- Job: hold the foot of a fixed gear pin in a nylon deck, and be the thrust face of the gear that turns on it.
- Datum: the thrust face, z = 0, z up.
- Pin: hardened, 3 mm m6, foot at z = -3.35. It must not turn or work loose.
- Deck: hole of 4.94 mm, from a flat seat at z = -0.5 down to z = -3.15.
- Gear above: starts at z = 0.05. It is a hardened steel pinion pressed into a brass spur wheel whose toothed hole is 5.95 mm across; the wheel must not creep down off the pinion.
- Load: up to 330 N sideways from the pin at stall. The gear turns at up to 3,440 rpm, in grease.
- 10,000 a year.

The pin would press on a narrow strip of nylon, so the bush spreads its load. At 5 mm across and about 2.45 mm of full seat, 330 N comes to 27 MPa on the deck.

Brass C360 turns fast from bar and runs well against the hardened steel pinion in grease. Outside the pinion the flange meets the brass wheel, and brass on brass wears sooner; but spur teeth give hardly any thrust, so the face bears little more than the gear's weight. The outside is knurled and pressed 0.06 mm tight into the moulding. The bore is reamed to 2.97 mm, so that it grips the 3 mm pin.

A flange 7.5 mm across and 0.5 mm thick rests on the deck. It is wider than the wheel's 5.95 mm hole and so reaches under the wheel itself, which cannot slide off its pinion. The 3.35 mm length ends level with the pin's foot.

The model, in CadQuery:

```python
"""Deck bush, drawn upside down: the thrust face is at z = 0, and the body rises from it to z = 3.35."""

import cadquery as cq

EDGE = 0.2
PIN_B_D = 3
DECK_BUSH = (5, 7.5, PIN_B_D - 0.03, 3.35)  # its flange keeps the first wheel on its pinion
BUSH_FLANGE_H = 0.5
BUSH_NOSE_H = 0.3


def bush(d, face_d, bore_d, length):
    """The gear's thrust face, at z = 0, is a flange or, if it is smaller than the bush, a nose."""
    step = BUSH_FLANGE_H if face_d > d else BUSH_NOSE_H
    return (
        cq.Workplane("XY")
        .circle(face_d / 2)
        .extrude(step)
        .faces(">Z")
        .workplane()
        .circle(d / 2)
        .extrude(length - step)
        .faces(">Z")
        .workplane()
        .hole(bore_d)
        .faces(">Z")
        .edges()
        .chamfer(EDGE)
        .faces("<Z")
        .edges(cq.selectors.RadiusNthSelector(0))
        .chamfer(EDGE)
    )


result = bush(*DECK_BUSH)
```
